This is the middle deck of a harvester head's welded frame. It holds the lower ends of two delimbing knives' pivots and the upper ends of two roller arms' pivots. Datum: x back from the stem's bed, y from the centre line, in mm.

- Knife pivots at (75, ±225) and arm pivots at (170, ±350), all in bosses of 65 diameter.
- Each knife loads its boss with 35 kN downward and 50 kN sideways; each arm with about 40 kN sideways.
- A hollow post, 40 deep and 70 wide, passes through on the centre line with its front at x = 8.
- A bulkhead's front face lies at x = 320. Side plates at y = ±220 to ±230 stand on the deck from x = 116 to 298, and run on down past its rear behind x = 298. Under the deck, in line with each, a welded rib 10 thick runs from the knife's boss to the side plate at x = 298.
- Each arm pin's keeper needs an M10 bolt 55 from the pin.
- Six more M10 bolts screw in from below, at (19, ±280), (81, ±290) and (208, ±292).
- Hoses and leads rise at x = 200 to 265, within 130 of the centre.
- 60 a year.

All the interfaces lie in one plane, so a flat plate does the job: S355, 15 mm thick, laser-cut. A knife's 50 kN then bears on the edge of its boss hole with 50,000 / (65 x 15) = 51 MPa. Downward the plate can't carry a knife alone: at x = 298, half its width would see 35,000 x (298 - 75) / (220 x 15² / 6) = 946 MPa, far above the 355 MPa at which it yields. It needs the side plates on top and the ribs beneath, so both must be welded to it before a knife is loaded.

The boss holes are 65.4 mm, which lets the bosses drop in and leaves little for the weld to bridge. Ears reach out to y = ±402, and keep at least 16 mm of plate round the arm bosses. The post's slot is open at the front, so the post's face ends level with the deck. A window of 150 x 280 mm with 50 mm corners passes the hoses, and takes out plate where no pivot needs it.

The rear steps in to fit between the side plates and butts against the bulkhead. The keepers' holes are tapped after welding, as are six more M10 holes near the edges.

CAD program (CadQuery, mm):

```python
"""Upper shelf."""

import math
import cadquery as cq

PLATE = 15
WALL = 10
WELD_GAP = 0.4  # a cut hole is this much wider than the boss welded into it
BOSS_D = 65
FLAG_REACH = 55
THROAT_X = 298
BED = 8
SIDE_Y = 220
BULK_X = 320
SHELF_BOLTS = [(19, -280), (81, -290), (208, -292)]
POST_W, POST_D = 70, 40
KNIFE = (75, -225)
ARM = (170, -350)
FLAG_AT = {"arm": 160}


def polar(r, angle, about=(0, 0)):
    return about[0] + r * math.cos(math.radians(angle)), about[1] + r * math.sin(math.radians(angle))


def far(p):
    return (p[0], -p[1], *p[2:])


def both_sides(half):
    """A symmetric outline from its near half, front to back."""
    return [*half, *(far(p) for p in half[::-1] if p[1])]


# corners (x, y), or (x, y, radius) where they are rounded
corners = both_sides([
    (BED, -130, 80),
    (-6, -240, 80),
    (0, -312, 50),
    (108, -332, 30),
    (139, -402, 38),
    (250, -402, 25),
    (250, -SIDE_Y - WALL, 25),
    (THROAT_X, -SIDE_Y - WALL),
    (THROAT_X, -SIDE_Y),
    (BULK_X, -SIDE_Y),
])

part = cq.Workplane("XY").polyline([c[:2] for c in corners]).close().extrude(PLATE)
for x, y, *radius in corners:
    if radius:
        part = part.edges(cq.selectors.NearestToPointSelector((x, y, PLATE / 2))).fillet(radius[0])

post = cq.Workplane("XY").center((BED + POST_D) / 2, 0).rect(BED + POST_D, POST_W + WELD_GAP).extrude(PLATE)
window = cq.Workplane("XY").center(200, 0).rect(150, 280).extrude(PLATE).edges("|Z").fillet(50)
bosses = cq.Workplane("XY").pushPoints(both_sides([KNIFE, ARM])).circle((BOSS_D + WELD_GAP) / 2).extrude(PLATE)
bolts = (
    cq.Workplane("XY")
    .pushPoints(both_sides([polar(FLAG_REACH, FLAG_AT["arm"], ARM), *SHELF_BOLTS]))
    .circle(10 / 2)
    .extrude(PLATE)
)

result = part.cut(post).cut(window).cut(bosses).cut(bolts)
```
